- A light strip's cover, wrapped round a corner of a robot's base. The same piece serves the diagonally opposite corner.
- Datum: robot centre on the floor, front toward -y.
- Shell: the outside turns the corner on a 70 radius about (138, -168). A rebate 1.5 deep takes the cover, round a window that is 3.25 smaller above and below. At the leaning ends this step narrows, to 1.7 at the lower front tip and 1.1 at the upper rear tip.
- Rebate: z 161.75 to 186.25. It begins on the front at x 79, its end leaning to 92 at the top, and stops round the corner at y -196.75, leaning to -181.75. The upper and lower edges close in toward the front, by 0.8 each at y -245. The upper front tip and lower rear tip are rounded at 14.
- Light: six blue LEDs in a row at z 174, on a flat board at y -214 that ends at x 180. They shine forward.
- Wanted: an even glow without bright dots; survives luggage and cleaning.
- 4,000 a year.

The rebate gives the outline, which leaves material, thickness and fit. Opal polycarbonate scatters the light of the six LEDs, and it is tough enough for a corner that meets luggage. With the flat board the glow is not even: the LEDs shine forward from y -214, while the cover runs on behind them to y -182, so up to 36 mm of the strip gets no direct light. One more LED at the board's outer edge would sit only 6 mm behind the cover and show as a bright dot. The lights' designer is therefore asked to replace the flat board with a flexible LED strip on a bent carrier, which follows the cover round to its rear end, 15 mm behind it, with an LED every 10 mm. At 20 mm the carrier would hit the deck's tabs at the robot's rear corner, which come within 19 mm of the cover.

The bowed front runs into a tight corner, and the ends lean. Injection moulding gives all this in one step; a bent strip would have to be heated and trimmed each time. The wall is an even 2 mm. In a 1.5 mm rebate the cover therefore stands 0.5 mm proud of the shell.

Above and below, the outline is 0.25 mm smaller than the rebate. The leaning ends run parallel to the rebate's, 0.25 mm inside them. If they leaned by the same 15 mm over the cover's smaller height, they would not be quite parallel: the gap would fall to 0.12 mm at the lower front tip and 0.08 mm at the upper rear tip. Mouldings of this length vary by more, so the cover could jam. The 3 mm land behind the long edges takes the adhesive and hides it from the light. At the same two tips it narrows to 1.5 and 0.8 mm, too little on a corner that meets luggage, so the shell's designer is asked to move the ends of the window to 3 mm inside the cover's. The upper and lower edges close in slightly toward the front, which lets the front half of the mould draw off in that direction. The model below is of the cover alone, without the shell's window and the lights.

CAD program (CadQuery, mm):

```python
"""Left lens."""

from math import atan, cos, sin
import cadquery as cq

WIDTH = 420
LENGTH = 490
CORNER_X, CORNER_Y, CORNER_R = 138, 168, 70
LIGHT_Z, LIGHT_H, LIGHT_X, LIGHT_Y, LIGHT_SLANT = 162, 24, 78, 197, 15
LENS_T, REBATE, FIT = 2, 1.5, 0.25  # FIT is the rebate's margin round the lens
FAR = 300


def plan(inset, z):
    """The robot's plan round the left front corner: the bowed front and the round corner."""
    r = CORNER_R - inset
    a = 2 * atan((LENGTH / 2 - CORNER_R - CORNER_Y) / CORNER_X)
    b = 2 * atan((WIDTH / 2 - CORNER_R - CORNER_X) / CORNER_Y)
    nx, ny = CORNER_X + r * sin(a), CORNER_Y + r * cos(a)
    fx, fy = CORNER_X + r * cos(b), CORNER_Y + r * sin(b)
    return (
        cq.Workplane("XY", origin=(0, 0, z))
        .moveTo(-nx, -ny)
        .threePointArc((0, inset - LENGTH / 2), (nx, -ny))
        .tangentArcPoint((fx, -fy), relative=False)
        .lineTo(fx, 0)
        .lineTo(-nx, 0)
        .close()
    )


low, high = LIGHT_Z, LIGHT_Z + LIGHT_H
front, rear = LIGHT_X - FIT, FIT - LIGHT_Y  # the ends lie a step inside the rebate's, and parallel to them
a, b = atan(LIGHT_SLANT / (LIGHT_H + 2 * FIT + 3)), atan(LIGHT_SLANT / (LIGHT_H + 2 * FIT))

face = (
    cq.Workplane("XZ")
    .polyline([
        (front + FIT * (1 + sin(a)) / cos(a), low - 2),
        (FAR, low - 2),
        (FAR, high + 1),
        (front + LIGHT_SLANT + FIT * (1 - sin(a)) / cos(a), high + 1),
    ])
    .close()
    .extrude(FAR)
    .edges("|Y").edges(">Z").edges("<X")
    .fillet(14)
)

flank = (
    cq.Workplane("YZ")
    .polyline([
        (rear - FIT * (1 - sin(b)) / cos(b), low),
        (rear + LIGHT_SLANT - FIT * (1 + sin(b)) / cos(b), high),
        (-LENGTH / 2, high - 0.8),
        (-LENGTH / 2, low + 0.8),
    ])
    .close()
    .extrude(FAR)
    .edges("|X").edges("<Z")
    .fillet(14)
)

lens = (
    plan(REBATE - LENS_T, low - 5).extrude(LIGHT_H + 15)
    .cut(plan(REBATE, low - 5).extrude(LIGHT_H + 15))
    .intersect(face)
    .intersect(flank)
)

result = lens
```
